- Joins a scanner mast to the rear of a vehicle frame. One foot lies on the frame's top rail, an identical one under the bottom rail, about 400 mm lower. Ten a year.
- Datum: the mast's axis; x points to the frame, y to the left.
- The mast is a 35 mm steel tube. A 22 mm cable tube stands beside it, at x -11.1, y -44.6. Both run through to the lower foot and are open at the bottom for leads.
- The rail's outer face is at x 21; it is 45 mm wide and has M6 threads at x 33, y -65 and y 30.
- Mast and equipment weigh 75 N. Someone leaning on the top with 100 N puts about 320 N sideways on the upper foot.
- Indoors, wiped clean.

With two feet about 400 mm apart, a push on the mast becomes a pair of level forces, which each foot takes in its own plane. A flat plate is stiff that way and needs no gusset.

I cut it from 5 mm stainless 304, which can be welded to the tubes and needs no coating. Both tubes pass through holes 0.3 mm over their size, so that they slide in and the weld has little gap to fill. The outline wraps round the tubes with 8 mm to spare and round the screw holes with a 9 mm radius, in one smooth line.

If one foot carries all the weight, 75 N acts 21 mm outside the rail's edge. That is 1.6 N m on a section about 100 mm wide, or 4 MPa. The 6.6 mm screw holes leave a little play for setting the mast upright.

The part in CadQuery (millimetres):

```python
"""Mast foot."""

import math
import cadquery as cq

MAST_D = 35
CONDUIT_D, CONDUIT_OFF, CONDUIT_TURN, MAST_FOOT_T = 22, 46, -14, 5
CLEARANCE = {2.5: 2.9, 3: 3.4, 4: 4.5, 5: 5.5, 6: 6.6, 8: 9}


def contour(circles):
    """The outline that runs anticlockwise round circles (u, v, radius) and along their tangents."""
    normals = []
    for (ua, va, ra), (ub, vb, rb) in zip(circles, circles[1:] + circles[:1]):
        length = math.hypot(ub - ua, vb - va)
        normals.append(math.atan2(vb - va, ub - ua) - math.acos((ra - rb) / length))

    def on(k, angle):
        u, v, r = circles[k]
        return u + r * math.cos(angle), v + r * math.sin(angle)

    outline = cq.Workplane("XY").moveTo(*on(0, normals[-1]))
    for k in range(len(circles)):
        enter, leave = normals[k - 1], normals[k]
        if k > 0:
            outline = outline.lineTo(*on(k, enter))
        outline = outline.threePointArc(on(k, enter + (leave - enter) % math.tau / 2), on(k, leave))
    return outline.close()


CONDUIT_AT = (
    CONDUIT_OFF * math.sin(math.radians(CONDUIT_TURN)),
    -CONDUIT_OFF * math.cos(math.radians(CONDUIT_TURN)),
)
MAST_FOOT_HOLES = [(33, y) for y in (-65, 30)]


def make_mast_foot():
    near, far = MAST_FOOT_HOLES
    foot = contour([(*near, 9), (*far, 9), (0, 0, MAST_D / 2 + 8), (*CONDUIT_AT, CONDUIT_D / 2 + 8)]).extrude(MAST_FOOT_T)
    return (
        foot.copyWorkplane(cq.Workplane("XY", origin=(0, 0, MAST_FOOT_T)))
        .pushPoints([(0, 0)])
        .hole(MAST_D + 0.3)
        .pushPoints([CONDUIT_AT])
        .hole(CONDUIT_D + 0.3)
        .pushPoints(MAST_FOOT_HOLES)
        .hole(CLEARANCE[6])
    )


result = make_mast_foot()
```
